At the end of each drone arm, one part must carry the motor, house its speed controller and grip the arm's tube from below. Use the crossing of rotor axis and tube axis as datum.

- The tube is 50 mm across and ends 62 mm from the rotor axis. A separate cap grips its upper half, with four M4 screws 106 and 118 mm from the axis, 33.5 mm to each side.
- The motor's base is a disc of 109.7 mm with its underside 9 mm up. It has four M3 threads on a 50.5 mm radius, at 45° to the arm, for screws from below.
- The controller is 74 mm across and 18 mm high with its plug. It is centred 8 mm beyond the axis and sheds heat through its base.
- Its leads arrive inside the tube. A lamp with an M6 stem hangs 45 mm inboard.

Loads: 105 N of lift, 4.1 N m of torque and a pulsing 7 N m from the propeller. Rain gets in and must get out. 360 a year.

I mill tray and lower clamp half from one block of 6061-T6. Lift then passes from the motor's screws to the tube without another joint, and the metal carries off the controller's heat.

The pot is 112 mm across with a 1.1 mm wall. Its 109.8 mm bore centres the motor's base. Four bosses stand under the base at the screws, and their counterbores sink the heads from below. The controller is bonded to the 1.2 mm floor, with the airstream on the other side. The thin pot is hollowed last, since it would not bear clamping.

Wide fillets lead from the pot into the clamp, which holds 71 mm of tube. Its 2.5 mm wall has two windows to save weight. It stops 0.5 mm below the tube's middle, so the screws close on the tube and not on the cap.

Past the tube's end, a sump 30 mm wide gives the leads room to turn up. A 3.3 mm hole drains it, and the lamp screws into its floor.

The part in FreeCAD (millimetres):

```python
"""Motor tray. Holds the speed controller, carries the motor, and runs out into the lower half of the tube clamp."""

import math
import FreeCAD as App
import Part
from FreeCAD import Vector

TUBE_D = 50
MOTOR_D, TRAY_BOTTOM, TRAY_TOP, TRAY_WALL, TRAY_LEDGE, TRAY_FLOOR = 112, -13, 14, 1.1, 0.3, 1.2
CLAMP_D = 55
CLAMP_END = -133
CLAMP_GAP = 0.5
CLAMP_FLARE = 70
CLAMP_BLEND = 3
TUBE_END, SEAT_ROUND = -62, 5
LUG_X, LUG_Y, LUG_R, LUG_BLEND = (-118, -106), 33.5, 6.5, 2.2
CLAMP_WINDOWS = [(-114, 14, 30, 5), (-88, 14, 30, 5), (-68, 9, 34, 3)]
SUMP_END, SUMP_W, SUMP_Z, KEEL_END = -36, 30, -20, -33  # the leads turn up here
DRAIN_X, DRAIN_D = -61, 3.3  # lets rain out of the sump
LAMP_X, LAMP_Z, LAMP_D, LAMP_THREAD = -45, -26, 20, 6
MOTOR_BOLT_R, MOTOR_BOLT_SUNK, MOTOR_BOSS_R, MOTOR_BOSS_BLEND = 50.5, 6.5, 4.4, 3.2
BASE_BOTTOM = 9
UP, DOWN = Vector(0, 0, 1), Vector(0, 0, -1)


def block(x0, x1, y0, y1, z0, z1):
    return Part.makeBox(x1 - x0, y1 - y0, z1 - z0, Vector(x0, y0, z0))


def rounded_block(x0, x1, width, corner, z0, z1):
    box = block(x0, x1, -width / 2, width / 2, z0, z1)
    return box.makeFillet(corner, [e for e in box.Edges if abs(e.Vertexes[0].Z - e.Vertexes[-1].Z) > 1])


def rod(d, start, way, length):
    return Part.makeCylinder(d / 2, length, start, way)


def arc(centre, start, end):
    """The shorter arc around centre from start to end."""
    a, b = start - centre, end - centre
    middle = centre + (a + b).normalize() * a.Length
    return Part.Arc(start, middle, end).toShape()


def face(edges):
    return Part.Face(Part.Wire(Part.sortEdges(edges)[0]))


def across(p):
    return Vector(p.x, -p.y, p.z)


LUGS = [(x, s * LUG_Y) for x in LUG_X for s in (1, -1)]
MOTOR_BOLTS = [(MOTOR_BOLT_R * math.cos(a), MOTOR_BOLT_R * math.sin(a)) for a in (math.radians(45 + 90 * k) for k in range(4))]
TRAY_BORE = MOTOR_D - 2 * TRAY_WALL


def tray_plan():
    r, half, b = MOTOR_D / 2, CLAMP_D / 2, LUG_BLEND
    flare = Vector(-math.sqrt((r + CLAMP_FLARE) ** 2 - (half + CLAMP_FLARE) ** 2), half + CLAMP_FLARE, 0)
    start = flare * (r / (r + CLAMP_FLARE))
    flare_end = Vector(flare.x, half, 0)
    end = Vector(CLAMP_END, half, 0)

    x0, x1 = LUG_X[0] - LUG_R, LUG_X[1] + LUG_R
    lug0, lug1 = Vector(LUG_X[0], LUG_Y, 0), Vector(LUG_X[1], LUG_Y, 0)
    rise = math.sqrt((LUG_R + b) ** 2 - ((LUG_X[1] - LUG_X[0]) / 2) ** 2)
    notch = Vector(sum(LUG_X) / 2, LUG_Y + rise, 0)
    notch0 = lug0 + (notch - lug0) * (LUG_R / (LUG_R + b))
    notch1 = lug1 + (notch - lug1) * (LUG_R / (LUG_R + b))

    side = [
        arc(flare, start, flare_end),
        Part.makeLine(flare_end, Vector(x1 + b, half, 0)),
        arc(Vector(x1 + b, half + b, 0), Vector(x1 + b, half, 0), Vector(x1, half + b, 0)),
        Part.makeLine(Vector(x1, half + b, 0), Vector(x1, LUG_Y, 0)),
        arc(lug1, Vector(x1, LUG_Y, 0), notch1),
        arc(notch, notch1, notch0),
        arc(lug0, notch0, Vector(x0, LUG_Y, 0)),
        Part.makeLine(Vector(x0, LUG_Y, 0), Vector(x0, half + b, 0)),
        arc(Vector(x0 - b, half + b, 0), Vector(x0, half + b, 0), Vector(x0 - b, half, 0)),
        Part.makeLine(Vector(x0 - b, half, 0), end),
    ]
    other_side = [e.mirror(Vector(0, 0, 0), Vector(0, 1, 0)) for e in side]
    motor_end = Part.Arc(start, Vector(r, 0, 0), across(start)).toShape()
    return face(side + [Part.makeLine(end, across(end))] + other_side + [motor_end])


def clamp_section():
    """Lower half of the clamp across the tube: a barrel that blends into its flange."""
    r = CLAMP_D / 2
    y = math.sqrt((r + CLAMP_BLEND) ** 2 - (CLAMP_BLEND - TRAY_BOTTOM) ** 2)
    axis = Vector(CLAMP_END, 0, 0)
    blend = Vector(CLAMP_END, y, TRAY_BOTTOM - CLAMP_BLEND)
    on_flange = Vector(CLAMP_END, y, TRAY_BOTTOM)
    on_barrel = axis + (blend - axis) * (r / (r + CLAMP_BLEND))
    # the flange part stays inside the tray's plate
    low = Vector(CLAMP_END, r - 0.5, TRAY_BOTTOM)
    high = Vector(CLAMP_END, r - 0.5, TRAY_BOTTOM / 2)
    flange = Part.makePolygon([on_flange, low, high, across(high), across(low), across(on_flange)])
    return face(flange.Edges + [
        arc(blend, on_flange, on_barrel),
        Part.Arc(on_barrel, Vector(CLAMP_END, 0, -r), across(on_barrel)).toShape(),
        arc(across(blend), across(on_barrel), across(on_flange)),
    ])


def tray_pocket():
    r, b = TRAY_BORE / 2 - TRAY_LEDGE, MOTOR_BOSS_BLEND
    y = MOTOR_BOSS_R + b
    blend = Vector(math.sqrt((r - b) ** 2 - y ** 2), y, 0)
    on_wall = blend * (r / (r - b))
    on_boss = Vector(blend.x, MOTOR_BOSS_R, 0)
    boss = Vector(MOTOR_BOLT_R, MOTOR_BOSS_R, 0)
    # one boss and the wall up to the next one
    quarter = [
        arc(across(blend), across(on_wall), across(on_boss)),
        Part.makeLine(across(on_boss), across(boss)),
        Part.Arc(across(boss), Vector(MOTOR_BOLT_R - MOTOR_BOSS_R, 0, 0), boss).toShape(),
        Part.makeLine(boss, on_boss),
        arc(blend, on_boss, on_wall),
        arc(Vector(0, 0, 0), on_wall, Vector(on_wall.y, on_wall.x, 0)),
    ]
    return face([e.rotated(Vector(0, 0, 0), UP, 45 + 90 * k) for k in range(4) for e in quarter])


seat = rod(TUBE_D, Vector(CLAMP_END - 1, 0, 0), Vector(1, 0, 0), TUBE_END + SEAT_ROUND - CLAMP_END + 1)
seat = seat.makeFillet(SEAT_ROUND, [e for e in seat.Edges if e.BoundBox.XMin > TUBE_END + SEAT_ROUND - 1])

plate = tray_plan().extrude(Vector(0, 0, -TRAY_BOTTOM - CLAMP_GAP))
plate.translate(Vector(0, 0, TRAY_BOTTOM))
keel = clamp_section().extrude(Vector(KEEL_END - CLAMP_END, 0, 0))
tray = plate.fuse(keel).removeSplitter()

cup = Part.makeCylinder(MOTOR_D / 2, TRAY_TOP + CLAMP_GAP, Vector(0, 0, -CLAMP_GAP))
cup = cup.cut(Part.makeCylinder(TRAY_BORE / 2, TRAY_TOP - BASE_BOTTOM, Vector(0, 0, BASE_BOTTOM)))
# the seam goes to the side that the sump opens
tray = tray.fuse(cup.rotated(Vector(0, 0, 0), UP, 180))

pocket = tray_pocket().extrude(Vector(0, 0, CLAMP_D))
pocket.translate(Vector(0, 0, TRAY_BOTTOM + TRAY_FLOOR))
tray = tray.cut(pocket)
tray = tray.cut(seat)
tray = tray.cut(rounded_block(TUBE_END - 6, SUMP_END, SUMP_W, 5.5, SUMP_Z, SUMP_Z + CLAMP_D))
tray = tray.cut(block(LAMP_X - LAMP_D / 2 - 2, 0, -CLAMP_D, CLAMP_D, -CLAMP_D, LAMP_Z))
tray = tray.cut(rod(LAMP_THREAD, Vector(LAMP_X, 0, SUMP_Z), DOWN, 10))
tray = tray.cut(rod(DRAIN_D, Vector(DRAIN_X, 0, SUMP_Z), DOWN, 10))
for x, y in LUGS:
    tray = tray.cut(rod(4, Vector(x, y, 0), DOWN, CLAMP_D))
# the cap's two large windows are repeated underneath
for x, length, width, corner in CLAMP_WINDOWS[:2]:
    tray = tray.cut(rounded_block(x - length / 2, x + length / 2, width, corner, -CLAMP_D, 0))
for x, y in MOTOR_BOLTS:
    tray = tray.cut(Part.makeCylinder(3, MOTOR_BOLT_SUNK, Vector(x, y, TRAY_BOTTOM)))
    tray = tray.cut(Part.makeCylinder(1.7, TRAY_TOP - TRAY_BOTTOM, Vector(x, y, TRAY_BOTTOM)))

result = tray.removeSplitter()
Part.show(result)
```
